Centre section of a micro servo's case; it aligns motor, sensor and gears. Sizes in mm: x from the output end, y from the centreline, z from the case's underside.

- Covers: 16.05 x 8.3, corners R0.6, walls 0.8, meeting it at z 4.2 and 10.5.
- Motor: Ø4 can at (13.17, 1.29), face at z 9.8, inserted from below wearing a Ø2.22 pinion.
- Sensor: 5.6 square, corners R1.8, 2.0 high, base z 8.2 at (4.1, 0), from above; three Ø0.4 pins down at x 4.6, pitch 1.15.
- Gear pins: Ø0.8 at (8.17, 0) and (12.06, -1.19), feet z 8.9; gears start at z 10.8, at x 8.17 with a Ø6.56 wheel.
- Board: top z 1.8, Ø0.8 holes at (3.25, ±2.4).
- Screws: Ø1 at (1.05, ±3) and (15, -3).
- Lead: three Ø0.6 wires over the lower cover's trough, 1.9 wide, R0.95 about x 0.8, z 4.5.

Loads: 40 N down on the sensor, up to 7 N sideways on the gear pin at x 8.17. Damp air; 200,000 yearly.

Gear centres must hold in damp air, so this is one injection moulding in PA6-GF30, drawn along z with half a degree of draft on its walls and posts; the seats, pegs and holes are straight. A 0.8 mm deck joins the walls.

The sensor presses into a floored pocket, 0.03 mm tight; the floor takes the 40 N, and a slot passes its pins. The motor presses into a 2.6 mm long seat, equally tight, under a Ø2.5 hole that lets its pinion through. Gear pins stand in blind holes 1.8 mm deep, in bosses under the deck. Pads 0.2 mm high round them leave the gears 0.1 mm of play.

Two posts end in shoulders at the board's top, with Ø0.74 pegs for its holes. Six spigots, 0.02 mm tight a side, hold the top cover without play, since it must line up with the gear pins. Three lips locate the lower cover. An R0.5 tooth, 0.2 mm proud of the seam, kinks the wires into the trough with a 0.45 mm gap.

The model, in FreeCAD:

```python
"""Middle case."""

import FreeCAD as App
import Part
from FreeCAD import Vector
import math

LENGTH, WIDTH, CORNER_R = 16.05, 8.3, 0.6
LOWER_SEAM = 4.2
UPPER_SEAM = 10.5
SEAM_BREAK = 0.06
WALL, DRAFT, INNER_R, FLOOR_R = 0.8, 0.5, 0.24, 0.18  # glass-filled nylon, which keeps its size along the flow, from the gate at the output end
DECK_Z, DECK_UNDER = UPPER_SEAM, UPPER_SEAM - WALL
LIP_T, LIP_HIGH, LIP_GAP, SIDE_LIP, END_LIP, END_LIP_Y = 0.35, 0.5, 0.06, 8, 2, -0.8  # locating lips at the lower seam
SPIGOT_T, SPIGOT_HIGH, SPIGOT_LONG, SPIGOT_PITCH = 0.5, 0.7, 3.2, 8.2  # on the deck
SPIGOT_GRIP = 0.02  # a side: the top cover's walls spring over the spigots, without play
LEAD_IN = 0.15
SEAT_LEAD = 0.3
SEAT_PRESS = 0.03
SCREW_END, SCREW_Y = 1.05, 3.0
SCREW_HOLE = 1.05
BOSS_R = 0.9
TOP_SCREWS = [(SCREW_END, -SCREW_Y), (SCREW_END, SCREW_Y)]
BOTTOM_SCREW = (LENGTH - SCREW_END, -SCREW_Y)
MODULE = 0.15
PINION_TEETH, FIRST_TEETH, WHEEL_TEETH = 12, 24, 42
CENTRE_PLAY = 0.02
CENTRES = MODULE * (PINION_TEETH + WHEEL_TEETH) / 2 + CENTRE_PLAY
FIRST_CENTRES = MODULE * (PINION_TEETH + FIRST_TEETH) / 2 + CENTRE_PLAY
FIRST_ANGLE, MOTOR_ANGLE = -17, 66  # main pin to first pin, first pin to motor
OUTPUT = (4.1, 0)
MAIN = (OUTPUT[0] + CENTRES, 0)
FIRST = (MAIN[0] + CENTRES * math.cos(math.radians(FIRST_ANGLE)), CENTRES * math.sin(math.radians(FIRST_ANGLE)))
MOTOR = (FIRST[0] + FIRST_CENTRES * math.cos(math.radians(MOTOR_ANGLE)), FIRST[1] + FIRST_CENTRES * math.sin(math.radians(MOTOR_ANGLE)))
PAD_R, PAD_HIGH = 0.7, 0.2  # thrust pads round the pins, inside the pinions' roots
BREAK = 0.05
PIN_D, PIN_BOSS_R = 0.8, 0.95  # the pins are pushed in by hand and trapped between blind holes in deck and cover
PIN_Z = 8.9
MOTOR_D = 4
MOTOR_L = 8
MOTOR_Z, MOTOR_SEAT, SEAT_WALL, MOTOR_HOLE, MOTOR_ROOM_R = 9.8, 2.6, 0.7, 2.5, 2.12
POT_SIDE = 5.6
POT_CORNER_R = 1.8
POT_H = 2.0
POT_BUSH_H = 0.3
POT_Z = DECK_Z - POT_BUSH_H - POT_H
PIN_SLOT = (1, 3.4)  # in the pocket's floor
BOARD_TOP = MOTOR_Z - MOTOR_L
PEG_X = 3.25
PEG_Y = 2.4
PEG_D = 0.74
PEG_LONG = 0.9
POST_T = 0.9
POST_WIDE = 1.4
POT_PAD_X = 4.6
PEGS = [(PEG_X, k * PEG_Y) for k in (-1, 1)]
LEAD_CHANNEL = 1.9
JAW_LONG, JAW_WIDE, TOOTH_X, TOOTH_R, TOOTH_HIGH = 1.5, 2.7, 0.8, 0.5, 0.2


def rectangle(x, y, long, wide, r=0.0):
    """The corners (x, y, radius) of a rectangle centred on x, y."""
    a, b = long / 2, wide / 2
    return [(x - a, y - b, r), (x + a, y - b, r), (x + a, y + b, r), (x - a, y + b, r)]


def outline(corners, z, inset=0.0):
    """A closed wire round right-angled corners (x, y, radius), listed anticlockwise."""
    points = [Vector(x, y, z) for x, y, r in corners]
    bends = []
    for i, corner in enumerate(points):
        back = (points[i - 1] - corner).normalize()
        ahead = (points[(i + 1) % len(points)] - corner).normalize()
        turn = ahead.cross(back).z  # 1 at an outer corner, -1 at an inner one
        r = corners[i][2] - turn * inset if corners[i][2] else 0.0
        tip = corner + (back + ahead) * (turn * inset)
        bends.append((tip + back * r, tip + (back + ahead) * (r * (1 - math.sqrt(0.5))), tip + ahead * r))
    edges = []
    for i, (start, middle, end) in enumerate(bends):
        edges.append(Part.LineSegment(bends[i - 1][2], start).toShape())
        if corners[i][2]:
            edges.append(Part.Arc(start, middle, end).toShape())
    return Part.Wire(edges)


def prism(plan, low, high):
    return Part.Face(outline(plan, low)).extrude(Vector(0, 0, high - low))


def edges_at(shape, z):
    return [e for e in shape.Edges if abs(e.CenterOfMass.z - z) < 1e-4]


def pot_plan(grow=0.0):
    return rectangle(*OUTPUT, POT_SIDE + 2 * grow, POT_SIDE + 2 * grow, POT_CORNER_R + grow)


def case_plan():
    return rectangle(LENGTH / 2, 0, LENGTH, WIDTH, CORNER_R)


def room_plan():
    """The inside of the case between its walls and its three screw bosses."""
    near, far, side = WALL, LENGTH - WALL, WIDTH / 2 - WALL
    x, y, r, boss = SCREW_END + BOSS_R, SCREW_Y - BOSS_R, INNER_R, BOSS_R - INNER_R
    return [(near, y, r), (near, -y, r), (x, -y, boss), (x, -side, r), (LENGTH - x, -side, r), (LENGTH - x, -y, boss), (far, -y, r), (far, side, r), (x, side, r), (x, y, boss)]


def lip_plans():
    """The lips on the inner half of the wall: one along each side and one at the far end, beside the motor."""
    plans = [rectangle(LENGTH / 2, side * (WIDTH / 2 - WALL + LIP_T / 2), SIDE_LIP, LIP_T) for side in (-1, 1)]
    plans.append(rectangle(LENGTH - WALL + LIP_T / 2, END_LIP_Y, LIP_T, END_LIP))
    return plans


def spigot_plans():
    """Two spigots along each side, clear of the wheel on the pin at x 8.17, and one at each end."""
    inset = SPIGOT_T / 2 - SPIGOT_GRIP
    plans = [
        rectangle(MAIN[0] + k * SPIGOT_PITCH / 2, side * (WIDTH / 2 - WALL - inset), SPIGOT_LONG, SPIGOT_T)
        for k in (-1, 1)
        for side in (-1, 1)
    ]
    for x in (WALL + inset, LENGTH - WALL - inset):
        plans.append(rectangle(x, 0, SPIGOT_T, SPIGOT_LONG))
    return plans


def drafted(plan, start, end, edge=0.0):
    """A prism that narrows by the draft from the height start to the height end, where its edge may be rounded."""
    inset = abs(end - start) * math.tan(math.radians(DRAFT))
    solid = Part.makeLoft([outline(plan, start), outline(plan, end, inset)], True, True)
    if edge:
        solid = solid.makeFillet(edge, edges_at(solid, end))
    return solid


def jaw_plan():
    return rectangle(0, 0, 2 * JAW_LONG, JAW_WIDE, 2 * INNER_R)


def post_plan(side, wide):
    """One of the board's two posts, from its inner face outward."""
    return rectangle(PEG_X, side * (PEG_Y - POST_WIDE / 2 + wide / 2), POST_T, wide)


def middle_room():
    """The bay under the deck, less the sensor's pocket, the motor's seat, the pins' bosses, the posts' ribs and the lead's upper jaw."""
    seat, mouth, under = (MOTOR_D - SEAT_PRESS) / 2, MOTOR_Z - MOTOR_SEAT, POT_Z - WALL
    room = drafted(room_plan(), LOWER_SEAM, DECK_UNDER, FLOOR_R)
    pot_block = rectangle(0, 0, 2 * (OUTPUT[0] + POT_SIDE / 2 + SEAT_WALL), WIDTH, POT_CORNER_R + 2 * SEAT_WALL)
    room = room.cut(prism(pot_block, under, DECK_UNDER))
    for plan in (jaw_plan(), *[post_plan(side, POST_WIDE + WALL) for side in (-1, 1)]):
        room = room.cut(drafted(plan, under, LOWER_SEAM))
    at_mouth = Vector(*MOTOR, mouth)
    room = room.cut(Part.makeCylinder(MOTOR_D / 2 + SEAT_WALL, MOTOR_SEAT, at_mouth))
    room = room.cut(Part.makeBox(MOTOR_D, MOTOR_D, MOTOR_SEAT, at_mouth))
    boss_high = DECK_UNDER - PIN_Z + WALL
    for pin in (MAIN, FIRST):
        room = room.cut(Part.makeCylinder(PIN_BOSS_R, boss_high, Vector(*pin, DECK_UNDER - boss_high)))
    high = mouth - LOWER_SEAM
    top_r = MOTOR_ROOM_R - high * math.tan(math.radians(DRAFT))
    room = room.fuse(Part.makeCone(MOTOR_ROOM_R, top_r, high, Vector(*MOTOR, LOWER_SEAM)))
    room = room.fuse(Part.makeCone(MOTOR_ROOM_R - BREAK, seat, SEAT_LEAD, at_mouth))
    room = room.fuse(Part.makeCylinder(seat, MOTOR_SEAT, at_mouth))
    return room.removeSplitter()


def pot_pocket():
    """Open to the top, with a flared mouth, and a slot in its floor for the pins."""
    seat = pot_plan(-SEAT_PRESS / 2)
    pocket = prism(seat, POT_Z, DECK_Z)
    flare = Part.makeLoft([outline(seat, DECK_Z - POT_BUSH_H), outline(pot_plan(LEAD_IN), DECK_Z)], True, True)
    slot = prism(rectangle(POT_PAD_X, 0, *PIN_SLOT, INNER_R), POT_Z - WALL, POT_Z)
    return pocket.fuse(flare).fuse(slot).removeSplitter()


case = drafted(case_plan(), LOWER_SEAM, UPPER_SEAM)
case = case.makeChamfer(SEAM_BREAK, edges_at(case, UPPER_SEAM))
case = case.cut(pot_pocket())
for plan in spigot_plans():
    spigot = prism(plan, DECK_Z - POT_BUSH_H, DECK_Z + SPIGOT_HIGH)
    case = case.fuse(spigot.makeChamfer(LEAD_IN, edges_at(spigot, DECK_Z + SPIGOT_HIGH)))
for plan in lip_plans():
    lip = prism(plan, LOWER_SEAM - LIP_HIGH, LOWER_SEAM)
    case = case.fuse(lip.makeChamfer(2 * BREAK, edges_at(lip, LOWER_SEAM - LIP_HIGH)))
case = case.removeSplitter().cut(middle_room())

# the tooth that kinks the lead
tooth_long = LEAD_CHANNEL - 2 * LIP_GAP
tooth_start = Vector(TOOTH_X, -tooth_long / 2, LOWER_SEAM + TOOTH_R - TOOTH_HIGH)
case = case.fuse(Part.makeCylinder(TOOTH_R, tooth_long, tooth_start, Vector(0, 1, 0)))

for side in (-1, 1):
    case = case.fuse(drafted(post_plan(side, POST_WIDE), POT_Z - WALL, BOARD_TOP))
for peg in PEGS:
    tip = BOARD_TOP - PEG_LONG
    case = case.fuse(Part.makeCylinder(PEG_D / 2, PEG_LONG - SEAT_LEAD, Vector(*peg, tip + SEAT_LEAD)))
    case = case.fuse(Part.makeCone(PEG_D / 2 - LEAD_IN, PEG_D / 2, SEAT_LEAD, Vector(*peg, tip)))
for pin in (FIRST, MAIN):
    case = case.fuse(Part.makeCylinder(PAD_R, PAD_HIGH, Vector(*pin, DECK_Z)))
case = case.removeSplitter()

for pin in (FIRST, MAIN):
    top = DECK_Z + PAD_HIGH
    case = case.cut(Part.makeCylinder(PIN_D / 2, top - PIN_Z, Vector(*pin, PIN_Z)))
    case = case.cut(Part.makeCone(PIN_D / 2, PIN_D / 2 + LEAD_IN, LEAD_IN, Vector(*pin, top - LEAD_IN)))
case = case.cut(Part.makeCylinder(MOTOR_HOLE / 2, WALL, Vector(*MOTOR, DECK_Z - WALL)))
for screw in (*TOP_SCREWS, BOTTOM_SCREW):
    case = case.cut(Part.makeCylinder(SCREW_HOLE / 2, DECK_Z - LOWER_SEAM, Vector(*screw, LOWER_SEAM)))

result = case.removeSplitter()
Part.show(result)
```
